A folded stepladder of about 4 kg travels upside down at the back of a lifting cart, standing on its two hinges. Design the tray beneath it.

- The tray lies on two steel legs, each 50 mm wide, with centres 222 mm either side of the middle. Both legs have M5 threads 240 and 280 mm behind the mast's front face.
- The hinge axis is 259 mm behind that face and 24 mm above the legs. The hinges are centred 192 mm either side of the middle, 12 mm thick and rounded to 20 mm radius.
- The ladder must not slide off when the cart jolts, yet must tip back 8 degrees to be lifted out. Until then a hook on the mast keeps it upright.
- The cart has to pass a 750 mm door, and people walk close to the tray's corners.
- Indoors, wiped with a damp cloth. 200 a year.

The job is a flat board with two locating recesses, which a router cuts from plywood in one clamping with no tool to pay for. I use 12 mm board, which needs a varnish against damp cloths. Its top is then 12 mm below the hinge axis, and the 20 mm hinges reach 8 mm into it.

So the pockets are 8 mm deep, and 4 mm of board remains below. At the surface each hinge is 32 mm long; the pocket is 36 x 16 mm, about 2 mm larger all round. That keeps the ladder from sliding but lets the round hinge roll as the ladder tips back.

The board is 512 mm wide, so it covers both legs, and 170 mm deep. Its corners have a 45 mm radius, because shins meet them. Four countersunk M5 screws go straight into the legs and leave the top flush.

The part in CadQuery (millimetres):

```python
"""Ladder tray.

x runs across from the cart's middle, y rearward from the mast's front face; z = 0 is the tray's top face.
DECK_Z (the legs' top) and LADDER_Z are heights above the floor.
"""

import cadquery as cq

PLY = 12
CLEAR = {3: 3.4, 4: 4.5, 5: 5.5, 6: 6.6, 8: 9, 10: 11}  # clearance holes, ISO 273
SUNK_HEAD = 2.24  # of the thread, ISO 10642
TRACK = 444
LEG_X = TRACK / 2
DECK_Z = 185
TRAY_W, TRAY_FRONT, TRAY_REAR, TRAY_R = 512, 208, 378, 45
TRAY_SCREWS_Y = (240, 280)
POCKET_W, POCKET_L, POCKET_R = 16, 36, 3.5  # for the ladder's hinges
LADDER_Y, LADDER_Z, HINGE_Z, EAR_R = 259, 207, 2, 20
RAIL_X = 189
LEAF_T = 2.5
LEAF_CRANK = 3.2
SIDES = (-1, 1)
LADDER_AXIS_Z = LADDER_Z + HINGE_Z
EAR_X = RAIL_X + (LEAF_CRANK + LEAF_T) / 2  # the middle of a hinge
POCKET_DEPTH = DECK_Z + PLY - (LADDER_AXIS_Z - EAR_R)

tray = (
    cq.Workplane("XY", origin=(0, TRAY_FRONT, -PLY))
    .box(TRAY_W, TRAY_REAR - TRAY_FRONT, PLY, centered=(True, False, False))
    .edges("|Z")
    .fillet(TRAY_R)
    .faces(">Z")
    .workplane(origin=(0, 0, 0))
    .pushPoints([(side * LEG_X, y) for y in TRAY_SCREWS_Y for side in SIDES])
    .cskHole(CLEAR[5], SUNK_HEAD * 5, 90)
)

pocket = (
    cq.Workplane("XY", origin=(0, LADDER_Y, -POCKET_DEPTH))
    .box(POCKET_W, POCKET_L, POCKET_DEPTH, centered=(True, True, False))
    .edges("|Z")
    .fillet(POCKET_R)
)
for side in SIDES:
    tray = tray.cut(pocket.translate((side * EAR_X, 0, 0)))

result = tray
```
